- Ties a cross beam to the side wall of an exoskeleton's back unit. The beam passes through an opening in the wall and must not rest on the sheet's edge.
- Datum: the line where the beam's flat underside meets the wall's inner face, at mid-width of the beam.
- Beam: 60 wide, with two M5 threads, 13 deep, at ±26 along the datum line and 8 inward from the wall.
- Wall: 3 mm aluminium sheet with two 8.4 holes for M8 screws, at ±17 along the line and 8 below the beam. Its outer side is open to a key.
- Peak load: 147 N m about the beam's long axis, when the patient rises.
- 200 a year.

Both screw pairs lie 8 mm from the corner, so a 16 mm square bar centres them all. I mill it 62 long from 6061-T6.

The M8 holes are threaded right through, so no nuts have to be held inside. A 16 mm screw leaves 13 mm of thread engaged behind the sheet. The M5 holes are plain and cross them at right angles. At ±26 against ±17 the two sets clear each other by 9 - 4 - 2.75 = 2.25 mm, and the same wall is left at each end of the block.

The torque becomes a couple. On the M8 pair, 34 apart, it is 4.3 kN a screw; on the M5 pair, 52 apart, 2.8 kN. That is about 200 MPa in an M5, well within a class 8.8 screw. The block is tumbled and anodised.

The model, in CadQuery:

```python
"""Beam saddle. The origin is the block's middle, 8 below the datum line and 8 inward from the wall; X runs along that line, Y up to the beam, Z out to the wall."""

import cadquery as cq

CLEAR = {3: 3.4, 4: 4.5, 5: 5.5, 6: 6.6, 8: 9}
BEAM_W = 60
SADDLE_T, SADDLE_SCREWS, SADDLE_BOLTS = 16, (-26, 26), (-17, 17)
PLAN = "XZ"  # sketch in (x, z), heights along -y


saddle = cq.Workplane("XY").box(BEAM_W + 2, SADDLE_T, SADDLE_T)

# Threads from face to end
bolts = (
    cq.Workplane("XY")
    .pushPoints([(x, 0) for x in SADDLE_BOLTS])
    .circle(8 / 2)
    .extrude(SADDLE_T, both=True)
)
screws = (
    cq.Workplane(PLAN)
    .pushPoints([(x, 0) for x in SADDLE_SCREWS])
    .circle(CLEAR[5] / 2)
    .extrude(SADDLE_T, both=True)
)

result = saddle.cut(bolts).cut(screws)
```
